A folding rule's hinge keeps its angle only because this pin squeezes a row of plates and washers together. The row is 20.2 mm long from outer face to outer face, may come out 0.15 mm longer or shorter, and has 2 mm bores throughout, opened at both outer faces by 90 degree countersinks 3 mm across; nothing may stand out beyond those faces, which lie level with the rule's edges. The hinge must slip between 0.3 and 0.5 N m on four rubbing faces of about 1.7 mm mean radius, waxed, turn freely on the pin through 180 degrees, and be capable of being tightened at the bench after wear. Each rule has four, so 20,000 a year.

At a friction of 0.15, a slip torque of 0.4 N m over four faces of 1.7 mm radius needs about 400 N of squeeze. The pin has to be closed to that pull without its shank swelling and jamming in the bores.

So it is a rivet with a hollow tail, cold headed from soft steel. The shank is 1.96 mm, with 0.04 mm of play in the bores. The tail is bored 1.4 mm for a depth of 1.8 mm, which leaves 1.48 mm² of metal against 3.02 in the solid shank, and it flares at about half the load that would swell the shank. It is spread until the joint slips at the right torque, so it also follows a row that is a little long or short. A later tap on the tail takes up wear.

The head and the flared tail both fill their 3 mm countersinks. As set, the pin is 20.18 mm long and stays within the faces.

The part in OpenSCAD (millimetres):

```openscad
// Knuckle pivot.

$fn = 96;

LEG_W = 20.2;
PIVOT_HOLE = 2;  // reamed in the plates
PIVOT_PLAY = 0.04;
PIVOT_HEAD = 3;
PIVOT_BORE = 1.4;
PIVOT_MOUTH = 2.3;
BORE_DEPTH = 1.8;
PIVOT_SQUEEZE = 0.02;  // the spring that the flared tail leaves in row and pin together, about 400 N

eps = 0.01;

// As set: a 90 degree head at each end.
module flush_rivet(d, head, length) {
    sink = (head - d) / 2;
    rotate_extrude()
        polygon([
            [0, -length / 2], [head / 2, -length / 2], [d / 2, sink - length / 2],
            [d / 2, length / 2 - sink], [head / 2, length / 2], [0, length / 2]
        ]);
}

// Blind bore with a 90 degree countersink, going up from z = 0.
module csk_bore(bore, mouth, depth) {
    sink = (mouth - bore) / 2;
    rotate_extrude()
        polygon([
            [0, -eps], [mouth / 2 + eps, -eps], [bore / 2, sink],
            [bore / 2, depth], [0, depth]
        ]);
}

d = PIVOT_HOLE - PIVOT_PLAY;
head = PIVOT_HEAD;
length = LEG_W - PIVOT_SQUEEZE;
bore = PIVOT_BORE;
mouth = PIVOT_MOUTH;

difference() {
    flush_rivet(d, head, length);
    translate([0, 0, -length / 2])
        csk_bore(bore, mouth, BORE_DEPTH);
}
```
